A cover is wanted for the outside of an aluminium side frame in a quadcopter's nose, to take knocks and lead air into the body. In mm, y from the motors' midpoint with the nose to -y, z up, x from the centreline: the frame's face is at x -13 and its front edge at y -213.5; its raised lower rail, flush at x -15, has its top along (y, z) = (-182, 20.3), (-131, 16), (-124, 19.5), and ends the seat at y -124. The frame is open from x -10 to -13 within (y, z) = (-161, 31.8), (-124.6, 31.8), (-124.6, 20), (-131.2, 16.6), (-168, 19.7). M3 button screws hold the cover at (-202, 39.8), (-194.5, 39.8) and (-187.5, 20.7); M2 screw heads, 3.8 across, must stay within reach at (-209.5, 16) and along a 16 radius arc about it, 3 to 48 degrees from upright. A canopy closes the top at z 34 behind y -178; 800 a year.

Because the scoop sinks behind the surface, a mould would need a slide, and 800 a year would hardly repay it. The cover is printed from PA12 powder.

It is 2 thick, which brings it flush with the frame's rail, and leaves a gap of about 0.4 to the rail. At the front it reaches y -217.5, 4 beyond the frame's edge, so nylon takes a knock before the frame does.

The camera's screws stay reachable: a 4.3 hole over the pivot and an arc slot 4.2 wide pass the 3.8 heads, so the tilt can be set with the cover on. Three 3.4 holes take the M3 screws. They all sit at the front, and alone they would leave the 63 behind the last one loose: at the first slanted slot only two strips of about 1.6 by 2 carry it, and an outward pull of some 3 N at the rear end would break them. So the cover is also bonded to the frame, with a thin line of tough epoxy along the margin above the opening, 36 long and 2 high, or 1.6 over the slots. A pull at the lower edge, 16 below, would peel that line: 3 N there make 3 x 16 / (36 x 1.6² / 6), about 3 N/mm2, which is near what epoxy surely holds on nylon. A bead 1 high and 30 long therefore runs inside, in the corner between the cover and the opening's lower edge, 0.4 clear of the slots; on its 30 mm2 the same 3 N are 0.1 N/mm2. Both parts are roughened and degreased first, and bonded before the frame goes into the nose, while its inside is open. The price is that a broken cover has to be cut off the frame.

Air enters in two ways. The scoop's floor, 1.2 thick, slopes inward through the frame's opening and ends 3.3 below the surface, where it is open to the rear. Ahead of it, four slanted slots, 3.2 wide along y and 2.8 square across, lead through the same opening. A shallow groove marks the front edge.

CAD program (build123d, mm):

```python
"""Nose panel right."""

from build123d import *

BELLY_Z = 11.5
BELLY_T = 2.5
BOX_H = 20
FLOOR_Z = BELLY_Z + BELLY_T
DECK_Z = FLOOR_Z + BOX_H
BELLY_NOSE = -127
CHEEK_X, CHEEK_T, NOSE_PANEL_T = 10, 3, 2
CHEEK_OUT = CHEEK_X + CHEEK_T + NOSE_PANEL_T
NOSE_HEAD = [(-194, 17.5), (-202, 10.3), (-210.5, 10.3), (-217.5, 17), (-217.5, 29.5), (-206.5, 45), (-191, 45), (-178.5, DECK_Z)]
RAIL = [(-182, 20.3), (-131, 16), (-124, 19.5)]  # top of the raised lower rail
NOSE_GILLS, NOSE_GILL_Y, NOSE_GILL_PITCH, NOSE_GILL_W, NOSE_GILL_SLANT = 4, -160.5, 6, 3.2, 0.52
NOSE_GROOVE = (-215.2, 22.8, 11, 1.2, 0.8)  # y, z, length, width, depth
NOSE_SCOOP = [(-137, 31), (-132.5, 29), (-126, 28.5), (-126, 21), (-131.5, 18.3), (-143, 19.2)]
MOUNT_SCREWS, CROSS_POST = [(-202, 39.8), (-194.5, 39.8)], (-187.5, 20.7)
PIVOT = (-209.5, 16)
CAMERA_PITCH = 16
TILT_RANGE = (3, 48)


def outline(points, radius=0):
    """A polygon with rounded corners, as a sketch."""
    if sum(a[0] * b[1] - a[1] * b[0] for a, b in zip(points, [*points[1:], points[0]])) < 0:
        points = points[::-1]
    with BuildSketch() as sketch:
        Polygon(*points, align=None)
        if radius:
            fillet(sketch.vertices(), radius)
    return sketch.sketch


def tilt_slot(width):
    with BuildSketch() as slot:
        with BuildLine() as arc:
            CenterArc(PIVOT, CAMERA_PITCH, 90 - TILT_RANGE[1], TILT_RANGE[1] - TILT_RANGE[0])
        SlotArc(arc.line.edge(), width)
    return slot.sketch


def chin(y):
    """The height of the side frame's lower edge at y."""
    (y0, z0), (y1, z1) = NOSE_HEAD[0], (BELLY_NOSE, BELLY_Z + 0.3)
    return z0 + (z1 - z0) * (y - y0) / (y1 - y0)


def make_nose_panel_left():
    gap, top = 0.4, DECK_Z - 0.2
    (y0, z0), (y1, z1), (y2, z2) = RAIL
    edge = [*NOSE_HEAD[:-1], (NOSE_HEAD[-1][0], top), (y2 - gap, top), (y2 - gap, z2 + gap), (y1, z1 + gap + 0.1), (y0 - gap, z0 + gap), (y0 - gap, chin(y0 - gap))]
    front, rear = NOSE_SCOOP[-1][0], NOSE_SCOOP[2][0]
    with BuildPart() as part:
        with BuildSketch(Plane.YZ.offset(CHEEK_OUT)) as plate:
            add(outline(edge))
            fillet([v for v in plate.vertices() if v.X < y0 - 1 or v.X > y1 - 1 and v.Y < top - 1], 1.6)
            add(tilt_slot(4.2), mode=Mode.SUBTRACT)
            add(outline(NOSE_SCOOP, 0.8), mode=Mode.SUBTRACT)
            with Locations(PIVOT):
                Circle(2.15, mode=Mode.SUBTRACT)
            with Locations(*MOUNT_SCREWS, CROSS_POST):
                Circle(1.7, mode=Mode.SUBTRACT)
            for k in range(NOSE_GILLS):  # epoxy bonds the panel to the side frame above and below these slots
                y, high, low = NOSE_GILL_Y + k * NOSE_GILL_PITCH, top - 1.6, 21 - k / 2
                foot = y - (high - low) * NOSE_GILL_SLANT
                add(outline([(foot, low), (foot + NOSE_GILL_W, low - 0.25), (y + NOSE_GILL_W, high), (y, high)], 0.5), mode=Mode.SUBTRACT)
        extrude(amount=-NOSE_PANEL_T)
        with BuildSketch(Plane.YZ.offset(CHEEK_OUT)):
            with Locations(NOSE_GROOVE[:2]):
                SlotOverall(*NOSE_GROOVE[2:4], rotation=90)
        extrude(amount=-NOSE_GROOVE[4], mode=Mode.SUBTRACT)
        with BuildPart(mode=Mode.PRIVATE) as ramp:  # the scoop's floor sinks inward and opens at its rear
            with BuildSketch(Plane.YZ.offset(CHEEK_OUT)):
                add(outline([(-138.2, 31.4), (rear - 1.5, 31.4), (rear - 1.5, 19.6), (-131.5, 17.3), (-144.2, 18.3)]))
            extrude(amount=-(CHEEK_OUT - CHEEK_X))
            extrude(outline([(CHEEK_OUT, front - 2), (CHEEK_OUT - 3.6, rear), (CHEEK_OUT - 4.8, rear), (CHEEK_OUT - 1.2, front - 2)]), DECK_Z, mode=Mode.INTERSECT)
        add(ramp.part)
    return part.part


left = make_nose_panel_left()

with BuildPart() as part:
    mirror(left, Plane.YZ)

result = part.part
```
